This is the rod-side end of a small air cylinder, 12 mm bore, up to 8 bar, 1,500 a year. Datum: the mounting plate's upper face and the rod axis.

Below, the plate has a centring seat 12.5 mm in diameter and 1.2 deep, with a 9.5 mm hole in its floor, and M4 screws come up at (8, 8) and (−8, −8). Above stands the barrel, 27 mm square, its end no more than 12 mm up. An O-ring 13 × 1 lies in the barrel's own end seat, and M4 tie screws come down at (8, −8) and (−8, 8). Size 8 sensor slots, 5.3 mm at the mouth, run along three sides. The 6 mm rod needs a bush, 10.5 outside and 3 long, and a lip seal 6 × 9 × 2. A 10 mm cushion on the piston stops against this part, 3 mm inside the barrel. Air enters through an M5 fitting on the front.

I saw the blank from extruded 6063 profile, so the outline and sensor slots come with the bar, then mill and anodise it. The cap is 10.5 mm high. Pilot, bush seat and barrel spigot are cut in one holding, since together they put the rod on the bore's axis.

The seal's groove is open from below and closed by the pressed bush, so the seal goes in without being folded. A 20° cone leads its lip from 9.6 to 9 mm. At 8 bar the air pushes seal and bush outward with 35 mm² × 0.8 = 28 N. The pilot is 1 mm high in a 1.2 mm seat, so the plate's floor catches the bush after 0.2 mm.

A 7.5 mm bore round the rod carries the air up from the port. A slot across the spigot, 2 wide and 0.8 deep, keeps it flowing when the cushion rests there. All four M4 holes are tapped through.

The model, in CadQuery:

```python
"""Lower cap."""

import math
import cadquery as cq

LEAD_IN = 0.3                                   # chamfer on bores, spigots and shaft ends
SEAL_ANGLE = 20                                 # every edge that a seal passes has a cone of this slope
PLAY = 0.04                                     # running and locating fits, taken off the shaft
PITCH = {2: 0.4, 2.5: 0.45, 3: 0.5, 4: 0.7, 5: 0.8, 18: 0.75}
CAP_W = 27.5
CAP_H = 10.5
BORE = 12
FLANK_RUN, FLANK_DROP, FLANK_R = 4.3, 2, 15
SLOT_MOUTH, SLOT_W, SLOT_LIP, SLOT_FLOOR = 5.3, 6.2, 1, 8.5         # for size 8 proximity switches
TIE_HOLES, MOUNT_HOLES = [(8, -8), (-8, 8)], [(8, 8), (-8, -8)]
PORT_Y, PORT_Z, PORT_THREAD, AIR_HOLE, AIR_BORE, AIR_SLOT = 2, 6, 4.5, 1.5, 7.5, (2, 0.8)
SPIGOT_H, PILOT_D, PILOT_H = 3, 12.5, 1
BUSH_D = 10.5
BUSH_H = 3
LAND_D = 6.3
LAND_H = 0.7
ROD_SEAL_D = 9
ROD_GROOVE_W = 2.3
ROD_SEAL_MOUTH = 9.6
ROD_WAY_H = BUSH_H + ROD_GROOVE_W + LAND_H


def both_sides(half):
    """The corners on the +y side, followed by their mirror images."""
    return half + [(x, -y, r) for x, y, r in reversed(half) if y]


def outline(corners):
    points = [c[:2] for c in corners]
    sketch = cq.Sketch().polygon(points + points[:1])
    for x, y, r in corners:
        if r:
            sketch.reset().vertices(cq.selectors.NearestToPointSelector((x, y, 0))).fillet(r)
    return sketch.reset()


def cylinder_corners(width):
    """Port face toward +x, a sensor slot in each of the other three."""
    h = width / 2
    slot = [(SLOT_MOUTH / 2, h, 0.4), (SLOT_MOUTH / 2, h - SLOT_LIP, 0.4), (SLOT_W / 2, h - SLOT_LIP - 0.5, 0.4), (SLOT_W / 2, SLOT_FLOOR, 0.5)]
    front = [(h, h - FLANK_DROP, 0.6), (h - FLANK_RUN, h, FLANK_R)] + slot
    return both_sides(front + [(-x, y, r) for x, y, r in reversed(front)] + [(-y, x, r) for x, y, r in slot])


def cone_length(large, small):
    return (large - small) / 2 / math.tan(math.radians(SEAL_ANGLE))


def drilled_depth(d, depth):
    return depth + 2 * PITCH[d]


foot, crown = -PILOT_H, CAP_H + SPIGOT_H

top_spigot = (
    cq.Workplane("XY", origin=(0, 0, CAP_H))
    .circle((BORE - PLAY) / 2)
    .extrude(SPIGOT_H)
    .faces(">Z")
    .chamfer(LEAD_IN)
)
pilot = (
    cq.Workplane("XY")
    .circle((PILOT_D - PLAY) / 2)
    .extrude(-PILOT_H)
    .faces("<Z")
    .chamfer(LEAD_IN)
)

# Bush seat, rod seal groove, land and air bore, from the foot up
rod_way = (
    cq.Workplane("XZ")
    .polyline([
        (0, foot),
        (BUSH_D / 2 + LEAD_IN, foot),
        (BUSH_D / 2, foot + LEAD_IN),
        (BUSH_D / 2, foot + BUSH_H),
        (ROD_SEAL_MOUTH / 2, foot + BUSH_H),
        (ROD_SEAL_D / 2, foot + BUSH_H + cone_length(ROD_SEAL_MOUTH, ROD_SEAL_D)),
        (ROD_SEAL_D / 2, foot + BUSH_H + ROD_GROOVE_W),
        (LAND_D / 2, foot + BUSH_H + ROD_GROOVE_W),
        (LAND_D / 2, foot + ROD_WAY_H),
        (AIR_BORE / 2, foot + ROD_WAY_H),
        (AIR_BORE / 2, crown),
        (0, crown),
    ])
    .close()
    .revolve(360, (0, 0, 0), (0, 1, 0))
)

# Lets the air round the cushion when the piston rests on this cap.
air_slot = cq.Workplane("XY", origin=(0, 0, crown)).rect(2 * BORE, AIR_SLOT[0]).extrude(-AIR_SLOT[1])

port = cq.Workplane("YZ", origin=(CAP_W / 2, PORT_Y, PORT_Z))

cap = (
    cq.Workplane("XY")
    .placeSketch(outline(cylinder_corners(CAP_W)))
    .extrude(CAP_H)
    .union(top_spigot)
    .union(pilot)
    .copyWorkplane(cq.Workplane("XY", origin=(0, 0, CAP_H)))
    .pushPoints(TIE_HOLES + MOUNT_HOLES)
    .hole(4, CAP_H)
    .cut(rod_way)
    .cut(air_slot)
    .copyWorkplane(port)
    .hole(5, PORT_THREAD)
    .copyWorkplane(port)
    .hole(5 - PITCH[5], drilled_depth(5, PORT_THREAD))
    .copyWorkplane(port)
    .hole(AIR_HOLE, CAP_W / 2 - PORT_Y)
)

result = cap
```
